The rear axle of a cave rover rolls freely against the hull, and this part is the axle it turns on. Distances run forward from the rear axle housing's flat face, which has a 26 mm pilot bore and four M5 threads at 36 x 44 mm.

- Lip seal for a 35 mm shaft: 9 to 16 mm.
- Ball bearings 30 x 47 x 9: 19 to 28 and 79 to 88 mm.
- Spacer sleeve between the bearings' inner rings: 28 to 79 mm.
- Stop collar, 30 mm bore, with a 6 x 4 x 20 key: 88 to 109 mm.
- Encoder ring, then an M30x1.5 locknut that clamps the whole stack: 109 to 119 mm.

Four motor leads of 2.2 mm must pass along the axis. The stop brings 60 Nm of twist, and wheel torque and weight bend the part with up to 57 Nm. Outside the seal it is wet and gritty. Two are made a year.

A large tube resists both bending and twist, so I want one in a strong, light alloy: 7075-T6, turned in one piece with its flange, which leaves no joint to work loose. A 20 mm bore passes the leads with room to draw them in.

On the 30 mm journal, 57 Nm gives 57,000 / 2,127 = 27 MPa. The keyway leaves 2.5 mm of wall, and 60 Nm twists it with about 25 MPa. That shear counts as 25 x 1.73 = 43 MPa of tension, so the keyway governs; the alloy yields at about 500 MPa.

The journal steps up to 35 mm at 19 mm from the housing. That shoulder takes the locknut's clamp through the bearings, and the seal runs on the same diameter. A hard-anodised layer of 25 µm resists wear there.

The keyway runs out through the threaded end, so key and collar slide on from the front. At the rear a 48 x 54 mm plate, 5 mm thick, takes the four screws. A 3 mm pilot centres it on the axle.

CAD program (CadQuery, mm):

```python
"""Spine. z runs rearward along the roll axis, counted from the front axle, and y is up; the rear axle housing's flat face lies at z = 483."""

import cadquery as cq

WHEELBASE = 510
CLEAR = {2: 2.4, 2.5: 2.9, 3: 3.4, 4: 4.5, 5: 5.5, 6: 6.6}
LEAD_IN, SLIP = 0.5, 0.04  # chamfer of bores and spigots; play of a spigot, off the shaft
HOUSING_W = 27
ROLL_BEARING, ROLL_BEARING_AT, ROLL_SEAL = (30, 47, 9), (395, 455), (35, 47, 7)  # 6906
SPINE_START, SPINE_BORE, SPINE_FLANGE, SPINE_PLATE, SPINE_PILOT = 363, 20, 478, (48, 54), (26, 3)
SPINE_SCREWS = (36, 44)
STOP_KEY = (6, 4, 20, 2.5, 1.6)  # DIN 6885-3


def section(*points):
    """Half a turned section, from points (diameter, z)."""
    return cq.Workplane("XZ").polyline([(d / 2, z) for d, z in points]).close()


def keyway(key, shaft_d, z0, z1):
    """The pocket of a parallel key on the +y side of a shaft, round at both ends."""
    return (
        cq.Workplane("ZX", origin=(0, shaft_d / 2 - key[3], (z0 + z1) / 2))
        .slot2D(z1 - z0, key[0])
        .extrude(key[1])
    )


SPINE_FACE = WHEELBASE - HOUSING_W
SPINE_BLANK = 70
SPINE_SHOULDER = ROLL_BEARING_AT[1] + ROLL_BEARING[2]
SPINE_SECTION = [(SPINE_BORE + 2, SPINE_START), (ROLL_BEARING[0] - 2, SPINE_START), (ROLL_BEARING[0], SPINE_START + 1), (ROLL_BEARING[0], SPINE_SHOULDER), (ROLL_SEAL[0] - 1, SPINE_SHOULDER),
                 (ROLL_SEAL[0], SPINE_SHOULDER + 1), (ROLL_SEAL[0], SPINE_FLANGE), (SPINE_BLANK, SPINE_FLANGE), (SPINE_BLANK, SPINE_FACE), (SPINE_PILOT[0] - SLIP, SPINE_FACE),
                 (SPINE_PILOT[0] - SLIP, SPINE_FACE + SPINE_PILOT[1] - LEAD_IN), (SPINE_PILOT[0] - 1, SPINE_FACE + SPINE_PILOT[1]), (SPINE_BORE + 2, SPINE_FACE + SPINE_PILOT[1]),
                 (SPINE_BORE, SPINE_FACE + SPINE_PILOT[1] - 1), (SPINE_BORE, SPINE_START + 1)]

plate = cq.Workplane("XY").rect(*SPINE_PLATE).extrude(WHEELBASE).edges("|Z").fillet(5)
screws = (
    cq.Workplane("XY", origin=(0, 0, SPINE_FACE))
    .rarray(*SPINE_SCREWS, 2, 2)
    .circle(CLEAR[5] / 2)
    .extrude(SPINE_FLANGE - SPINE_FACE)
)

result = (
    section(*SPINE_SECTION)
    .revolve(360, (0, 0, 0), (0, 1, 0))
    .intersect(plate)
    .cut(screws)
    .cut(keyway(STOP_KEY, ROLL_BEARING[0], SPINE_START - 10, ROLL_BEARING_AT[0]))
)
```
